On a dredging robot's arm a ring guides the suction hose and has to swivel with it. This part holds the swivel's bearing on the outer face of the arm's 20 mm steel side plate. The swivel's axis stands square to that plate, 44 mm beyond its lower edge. The bearing is a flanged bush with a 40 mm seat, 25 mm long. On the arm's side a 44 mm washer and a screw head retain the swivel, and must turn freely. The hose, full of water and lifted in air, puts up to 300 N on the ring, 93 mm outboard of the part. It works in silty fresh water; two are made a year.

With 300 N on a lever of about 105 mm to the bush's middle, the part carries some 32 N·m, so stress doesn't set its size: the bush does. A plate 25 mm thick supports the whole length of the bush. The end round the 40 mm seat has a radius of 40 mm, which leaves 20 mm of steel all round for the press fit.

From there the outline widens to a root about 110 mm across, which laps onto the arm's plate and gives a long weld. The axis lies 44 mm past the plate's edge, so the 22 mm radius of the washer turns clear.

S355 welds straight to the arm. The blank is laser-cut, and the seat is bored after welding, because heat would pull a finished bore out of round.

CAD program (build123d, mm):

```python
"""Swivel lug. The origin is on the axis of the pin at the arm's foot: x runs along the arm, y toward its upper edge. z = 0 is the lug's outer face; the face at z = 25 lies on the arm's plate."""

from math import acos, atan2, cos, hypot, sin
from build123d import *

CUT = Mode.SUBTRACT
SWIVEL_AT = (715, -130)
SWIVEL_LUG = ((745, -25), (655, -30))
SWIVEL_LUG_T = 25
SWIVEL_BUSH = (32, 40, SWIVEL_LUG_T, 50, 3)


def straight(first, second):
    """The ends of the line that runs from one circle (x, y, r) to the next, with both on its left."""
    (x0, y0, r0), (x1, y1, r1) = first, second
    a = atan2(y1 - y0, x1 - x0) - acos((r0 - r1) / hypot(x1 - x0, y1 - y0))
    return Vector(x0 + r0 * cos(a), y0 + r0 * sin(a)), Vector(x1 + r1 * cos(a), y1 + r1 * sin(a))


def lobes(circles):
    """The face whose outline runs anticlockwise round circles (x, y, r): r = 0 is a corner, a negative r a hollow."""
    lines, edges = [straight(*both) for both in zip(circles, circles[1:] + circles[:1])], []
    for (start, end), (following, _) in zip(lines, lines[1:] + lines[:1]):
        edges.append(Edge.make_line(start, end))
        if (following - end).length > 1e-6:
            edges.append(Edge.make_tangent_arc(end, end - start, following))
    return Face(Wire(edges))


def pierce(d, points):
    """Round holes in the sketch at hand."""
    with Locations(*points):
        Circle(d / 2, mode=CUT)


with BuildPart() as lug:
    with BuildSketch():
        add(lobes([(*SWIVEL_AT, SWIVEL_BUSH[1]), *[(*corner, 10) for corner in SWIVEL_LUG]]))
        pierce(SWIVEL_BUSH[1], [SWIVEL_AT])
    extrude(amount=SWIVEL_LUG_T)

result = lug.part
```
